Where cables cross a turning coupling in a pallet shuttle, they need a support to be tied to; the pull on it is under 50 N. It hangs on the face of an upright steel member, with M6 screws coming through at 58 and 74 mm above the rail, and the coupling's axis is 59 mm from that face, its top 102.5 mm high. A rib of the moving deck comes down to 142 mm right above. Two cable grommets, 32 mm across, sit in the member 93 mm high and 24 mm to either side of the screws, and a chain passes through the member below 48 mm. Make 600 a year, a third of them for a place without a coupling.

The screws lie low and the cables high, with the grommets in between. Only 16 mm is free between those grommets, so the bridge starts as a stem 14 mm wide that climbs the member, bends outward and widens into a T over the coupling.

The T is 30 x 84 mm, enough to lay several cables side by side and tie them down on both sides of the stem. Its top is 112 mm high: the underside clears the coupling by 3.5 mm, and 30 mm is left for cables under the rib.

I use 6 mm S235, thick enough to tap the two M6 threads directly. A 50 N pull at 59 mm gives 3 Nm, or about 60 MPa in the stem at the upper screw hole. It is laser cut, bent once and tumbled, so no sharp edge rubs a cable.

The part in CadQuery (millimetres):

```python
"""Cable bridge. Cables are tied down on it where they pass under a rib of the deck, and over a coupling.

Z is the height above the rail. The member's face lies at X 172, the coupling's axis at X 231, and the screws at Y 0.
"""

import cadquery as cq

INNER_X = 231
MIDDLE_X = 172
BRIDGE_TOP = 112
BRIDGE_L = 30
BRIDGE_W = 84
BRIDGE_STEM = 14
BRIDGE_SCREW_ZS = (58, 74)
BRIDGE_TAP = 6
BRACKET_T = 6
BRACKET_R = 8

near, stem = INNER_X - BRIDGE_L / 2, BRIDGE_STEM / 2
bend = BRACKET_R + BRACKET_T
foot = BRIDGE_SCREW_ZS[0] - stem

bridge = (
    cq.Workplane("XZ")
    .moveTo(INNER_X, BRIDGE_TOP)
    .lineTo(MIDDLE_X + bend, BRIDGE_TOP)
    .tangentArcPoint((MIDDLE_X, BRIDGE_TOP - bend), relative=False)
    .lineTo(MIDDLE_X, foot)
    .lineTo(MIDDLE_X + BRACKET_T, foot)
    .lineTo(MIDDLE_X + BRACKET_T, BRIDGE_TOP - bend)
    .tangentArcPoint((MIDDLE_X + bend, BRIDGE_TOP - BRACKET_T), relative=False)
    .lineTo(INNER_X, BRIDGE_TOP - BRACKET_T)
    .close()
    .extrude(stem, both=True)
)

wings = (
    cq.Workplane("XY", origin=(INNER_X, 0, BRIDGE_TOP - BRACKET_T))
    .rect(BRIDGE_L, BRIDGE_W)
    .extrude(BRACKET_T)
)
bridge = bridge.union(wings)
bridge = bridge.edges("|Z").filter(lambda e: e.Center().x > near - 1).fillet(4)

holes = (
    cq.Workplane("YZ", origin=(MIDDLE_X, 0, 0))
    .pushPoints([(0, z) for z in BRIDGE_SCREW_ZS])
    .circle(BRIDGE_TAP / 2)
    .extrude(BRACKET_T)
)

result = bridge.cut(holes)
```
